All motor and encoder cables of a robot enter through one panel at the back of its cast base. Measured from the base's centreline and its foot, the opening runs 80 mm to each side and from 22 to 124 mm up, in a face 204 mm wide and 138 mm high; six M5 threads lie at ±92 mm, at heights 30, 73 and 116. Outside go two locking sockets (cutouts 82 x 35 and 60 x 35, M4 screws on 103 x 32 and 83 x 32, levers 57 mm wide) and a 46 x 70 mm battery box, fixed from inside by four M3 screws on 22 x 40, with an 8 mm lead bush 20 mm above its middle. Inside go a 64 x 56 mm circuit board on M3 posts (55 x 47) and an M4 earth screw. IP54 is required, and plugs get pulled hard. Plan for 300 a year.

Everything mounts on one flat panel, so it is a laser-cut plate, 198 x 118 mm, covering the opening with at least 8 mm all round for a gasket.

Steel 6.35 mm thick gives M4 threads 1.6 diameters and M3 threads 2. Sockets, board posts and earth screw therefore need no nuts behind the panel, and the plate resists a pull on the plugs. It also makes a sound earth point.

The sockets lie one above the other, at heights 43 and 104. That is 61 mm apart for 57 mm levers, so both can be worked. They sit to one side of the centre, which leaves the other for the battery box outside and the board behind it.

The box gets clearance holes, since its screws come from inside, and an 8.5 mm hole for the bush. Six 5.5 mm holes fix the panel. Threads and round holes are drilled in a jig.

CAD program (build123d, mm):

```python
"""Connector plate."""

import math
from collections import namedtuple
from build123d import *

DRAFT = 1.5
PITCH = {3: 0.5, 4: 0.7, 5: 0.8, 6: 1, 8: 1.25, 10: 1.5, 12: 1.75, 14: 2, 16: 2}  # ISO 261 coarse
TAP_DRILL = {3: 2.5, 4: 3.3, 5: 4.2, 6: 5, 8: 6.8, 10: 8.5, 12: 10.2, 14: 12, 16: 14}
CLEAR = {3: 3.4, 4: 4.5, 5: 5.5, 6: 6.6, 8: 9, 10: 11, 12: 13.5, 14: 15.5, 16: 18}
T6 = 6.35
WAY = {sign + name: Vector(*axis) * int(sign + "1") for sign in "+-" for name, axis in zip("XYZ", ((1, 0, 0), (0, 1, 0), (0, 0, 1)))}


def spots(way, level, pairs):
    """Points at one level of an axis; each pair gives the other two coordinates, in the order x, y, z."""
    k = "XYZ".index(way[-1])
    return [Vector(*pair[:k], level, *pair[k:2]) for pair in pairs]


def grid(firsts, seconds):
    return [(a, b) for a in firsts for b in seconds]


def both(half, middle=0):
    return middle - half, middle + half


def facing(way, origin=(0, 0, 0)):
    """The plane at origin whose normal points that way."""
    return Plane(origin=origin, x_dir=(0, 1, 0) if way[-1] == "X" else (1, 0, 0), z_dir=WAY[way])


def oblong(a0, a1, b0, b1, r=0):
    return [(a0, b0, r), (a1, b0, r), (a1, b1, r), (a0, b1, r)]


def legs(corners):
    """Each corner (a, b, radius) with the unit vectors toward its two neighbours."""
    points = [Vector(c[0], c[1]) for c in corners]
    return [(p, (points[k - 1] - p).normalized(), (points[(k + 1) % len(points)] - p).normalized(), (*corners[k], 0)[2]) for k, p in enumerate(points)]


def outline(corners):
    """A face bounded by straight lines, with a tangent arc at each corner that has a radius."""
    if sum(a[0] * b[1] - a[1] * b[0] for a, b in zip(corners, corners[1:] + corners[:1])) < 0:
        corners = corners[::-1]
    arcs, edges = [], []
    for p, back, on, r in legs(corners):
        half = math.acos(max(-1, back.dot(on))) / 2
        arcs.append((p + back * (r / math.tan(half)), p + (back + on).normalized() * (r / math.sin(half) - r), p + on * (r / math.tan(half))) if r else (p,))
    for arc, following in zip(arcs, arcs[1:] + arcs[:1]):
        if len(arc) == 3:
            edges.append(Edge.make_three_point_arc(*arc))
        edges.append(Edge.make_line(arc[-1], following[0]))
    return Face(Wire(edges))


def prism(corners, axis, start, end, edge=0, slope=DRAFT):
    """An outline extruded along an axis from start to end, with draft, and its far edge rounded."""
    plane = facing(("+" if end > start else "-") + axis, spots(axis, start, [(0, 0)])[0])
    local = [(*tuple(plane.to_local_coords(p))[:2], (*c, 0)[2]) for p, c in zip(spots(axis, start, corners), corners)]
    with BuildPart() as feature:
        extrude(outline(local), amount=abs(end - start), dir=(0, 0, 1))
        if slope:
            draft(feature.faces().filter_by(Plane.XY, reverse=True), Plane.XY, slope)
        if edge:
            fillet(feature.faces().sort_by(Axis.Z)[-1].edges(), edge)
    return feature.part.moved(plane.location)


def slab(corners, axis, start, end, edge=0):
    return prism(corners, axis, start, end, edge, slope=0)


def spun(profile, axis="Z", centre=(0, 0)):
    """A profile of (radius, level, corner radius) revolved about an axis."""
    with BuildPart() as feature:
        revolve(Plane.XZ * outline(profile), axis=Axis.Z)
    return feature.part.moved(facing("+" + axis, spots(axis, 0, [centre])[0]).location)


Cut = namedtuple("Cut", "kind note way points size depth over opening fit lead", defaults=[0, 0, False, 0])


def drilled(note, way, level, pairs, d, depth, over=0, fit=False):
    return Cut("drill", note, way, spots(way, level, pairs), d, depth, over, fit=fit)


def tapped(note, way, level, pairs, thread, depth):
    return Cut("tap", note, way, spots(way, level, pairs), thread, depth)


def cutters(cut):
    """The room that one feature takes out."""
    r = cut.size / 2
    if cut.kind in ("face", "pocket"):
        plane = facing(cut.way, cut.points[0])
        far = plane.to_local_coords(cut.points[1])
        return [slab(oblong(0, far.X, 0, far.Y, cut.size), "Z", -cut.depth, cut.over).moved(plane.location)]
    if cut.kind == "tap":
        core, floor = TAP_DRILL[cut.size] / 2, -cut.depth - 3 * PITCH[cut.size]
        wall = [(r, 0), (r, -cut.depth), (core, -cut.depth), (core, floor)]
    elif cut.kind == "taper":
        wall = [(r + cut.lead, 0), (r, -cut.depth)]
    elif cut.lead:
        wall = [(r + cut.lead, 0), (r, -cut.lead), (r, -cut.depth)]
    else:
        wall = [(r, cut.over), (r, -cut.depth)]
    tool = spun([(0, wall[0][1]), *wall, (0, wall[-1][1])])
    return [tool.moved(facing(cut.way, p).location) for p in cut.points]


def machine(cuts):
    """Takes the features out of the part that is being built, one after the other."""
    for cut in cuts:
        add(cutters(cut), mode=Mode.SUBTRACT)


BOX_SCREWS = grid(both(92), (30, 73, 116))


def flat(corners, thickness, round_holes=(), windows=(), cuts=()):
    """A cut plate: its outline, holes as (places, diameter), windows as outlines, and what is machined afterwards."""
    with BuildPart() as plate:
        with BuildSketch():
            add(outline(corners)) if isinstance(corners, list) else Circle(corners / 2)
            for places, d in round_holes:
                with Locations(*places):
                    Circle(d / 2, mode=Mode.SUBTRACT)
            for window in windows:
                add(outline(window), mode=Mode.SUBTRACT)
        extrude(amount=thickness)
        machine(cuts)
    return plate.part


Socket = namedtuple("Socket", "at screws cutout body")  # a heavy-duty bulkhead housing: its place, and its sizes along its length
MOTOR_SOCKET, ENCODER_SOCKET = SOCKETS = Socket((-28, 43), 103, 82, 93), Socket((-34, 104), 83, 60, 73)  # Han 16B and 10B
CUTOUT_W = 35
PANEL = oblong(-99, 99, 14, 132, 6)
BOARD_AT = (44, 74)
BOARD_HOLES = grid(both(27.5), both(23.5))
BATTERY_AT = (63, 93)
BATTERY_SCREWS = grid(both(11), both(20))
BATTERY_BUSH = (0, 20)
BATTERY_BUSH_D = 8
BOARD_POSTS = [(BOARD_AT[0] + a, BOARD_AT[1] + b) for a, b in BOARD_HOLES]
PLATE_EARTH = (42, 32)


def socket_screws(socket, centre=(0, 0)):
    return grid(both(socket.screws / 2, centre[0]), both(16, centre[1]))


def shifted(pairs, centre):
    return [(centre[0] + a, centre[1] + b) for a, b in pairs]


def battery_seat(centre, thickness):
    return [drilled("battery box", "+Z", thickness, shifted(pairs, centre), d, thickness + 3) for pairs, d in ((BATTERY_SCREWS, CLEAR[3]), ([BATTERY_BUSH], BATTERY_BUSH_D + 0.5))]


SOCKET_SCREWS = [pair for socket in SOCKETS for pair in socket_screws(socket, socket.at)]
CONNECTOR_PLATE_CUTS = [tapped("sockets and earth", "+Z", T6, [*SOCKET_SCREWS, PLATE_EARTH], 4, T6 + 2),
                        tapped("board posts", "+Z", T6, BOARD_POSTS, 3, T6 + 2), drilled("screw holes", "+Z", T6, BOX_SCREWS, CLEAR[5], T6 + 1), *battery_seat(BATTERY_AT, T6)]

cutouts = [oblong(*both(socket.cutout / 2, socket.at[0]), *both(CUTOUT_W / 2, socket.at[1]), 2) for socket in SOCKETS]

result = flat(PANEL, T6, [], cutouts, CONNECTOR_PLATE_CUTS)
```
